A vacuum alarm has to face the operator of a glass lifter, but the only place to hold it is an upright equipment plate that stands edge-on to him. Design the support. Datums: the plate's outer face, and the plane of the alarm's back, square to it.

- Plate: two M6 bolts, 36 mm apart vertically, 40 mm behind the alarm's back plane.
- Alarm: 88 mm wide, 82 mm high, under 0.5 kg; its middle is 65 mm from the plate. Two 4.2 mm screws enter its back from behind, 41 and 89 mm from the plate, level with the middle of the bolts.
- A thumb presses its button with up to 50 N; the box should not visibly give.
- Leave the alarm's sides, top and underside free for cable, tubes and sound.
- 40 a year, outdoors under cover.

Two faces at a right angle need one bend. An angle of 3 mm sheet, laser cut and folded, has no welds and no tool to pay for.

The leg behind the alarm reaches 108 mm from the plate, to carry the screw at 89 mm with room beyond it. The other leg is 68 mm long and lies on the plate, with its two 6.6 mm holes 40 mm from the alarm's back. Both are 58 mm high: enough for bolts 36 mm apart, yet lower than the 82 mm box, so the openings above and below stay free.

The thumb decides the thickness. 50 N at 65 mm bends the leg behind the alarm by about 0.17 mm; the other leg gives too, as far as its bolts, which makes about 0.5 mm in all, with 37 MPa at the bend. Sheet half as thick would give eight times as far, which the operator would feel.

S355 is stronger than this needs. Zinc plating covers the cut edges.

The part in FreeCAD (millimetres):

```python
"""Alarm bracket. The base carries the alarm, whose back lies at z = 0; the flange lies on the equipment plate, whose outer face is at x = -54.

x runs away from the plate, y up, and z backward from the alarm.
"""

import math
import FreeCAD as App
import Part
from FreeCAD import Vector

CLEAR = {3: 3.4, 4: 4.5, 5: 5.5, 6: 6.6, 8: 9, 10: 11}

post_x = 100
post_w = 50
post_outer = post_x + post_w / 2
seat_t = 10
side_t = 6
side_in = post_outer + seat_t
side_out = side_in + side_t
alarm_x, alarm_z, alarm_back = -206, 171, 345
alarm_bracket_bolts = [(305, alarm_z + z) for z in (-18, 18)]
bracket_t = 3
alarm_mounts = (-24, 24)
alarm_bracket_size = (68, 58, 108)  # foot, height, reach


def rod(d, start, end):
    """A round bar, or a round hole, between two points."""
    way = Vector(*end) - Vector(*start)
    return Part.makeCylinder(d / 2, way.Length, Vector(*start), way)


def tray(w, h, t, height):
    """Folds sheet: a base w x h outside, with a flange bent up on its -x side at a radius of t."""
    out = -w / 2
    bend = Vector(out + 2 * t, -h / 2, 2 * t)
    middle = Vector(-math.sqrt(0.5), 0, -math.sqrt(0.5))

    wall = Part.makePolygon([
        bend + Vector(-2 * t, 0, 0),
        Vector(out, -h / 2, height),
        Vector(out + t, -h / 2, height),
        bend + Vector(-t, 0, 0),
    ])
    inside = Part.Arc(bend + Vector(-t, 0, 0), bend + middle * t, bend + Vector(0, 0, -t))
    base = Part.makePolygon([
        bend + Vector(0, 0, -t),
        Vector(w / 2, -h / 2, t),
        Vector(w / 2, -h / 2, 0),
        bend + Vector(0, 0, -2 * t),
    ])
    outside = Part.Arc(bend + Vector(0, 0, -2 * t), bend + middle * (2 * t), bend + Vector(-2 * t, 0, 0))

    profile = Part.Wire(wall.Edges + [inside.toShape()] + base.Edges + [outside.toShape()])
    return Part.Face(profile).extrude(Vector(0, h, 0))


foot, height, reach = alarm_bracket_size
bracket = tray(reach, height, bracket_t, foot)

holes = []
for mount in alarm_mounts:
    x = -alarm_x - side_out - reach / 2 + mount
    holes.append(rod(CLEAR[4], (x, 0, 0), (x, 0, bracket_t)))
for depth, z in alarm_bracket_bolts:
    holes.append(rod(CLEAR[6], (-reach / 2, z - alarm_z, alarm_back - depth), (bracket_t - reach / 2, z - alarm_z, alarm_back - depth)))

result = bracket.cut(holes)
Part.show(result)
```
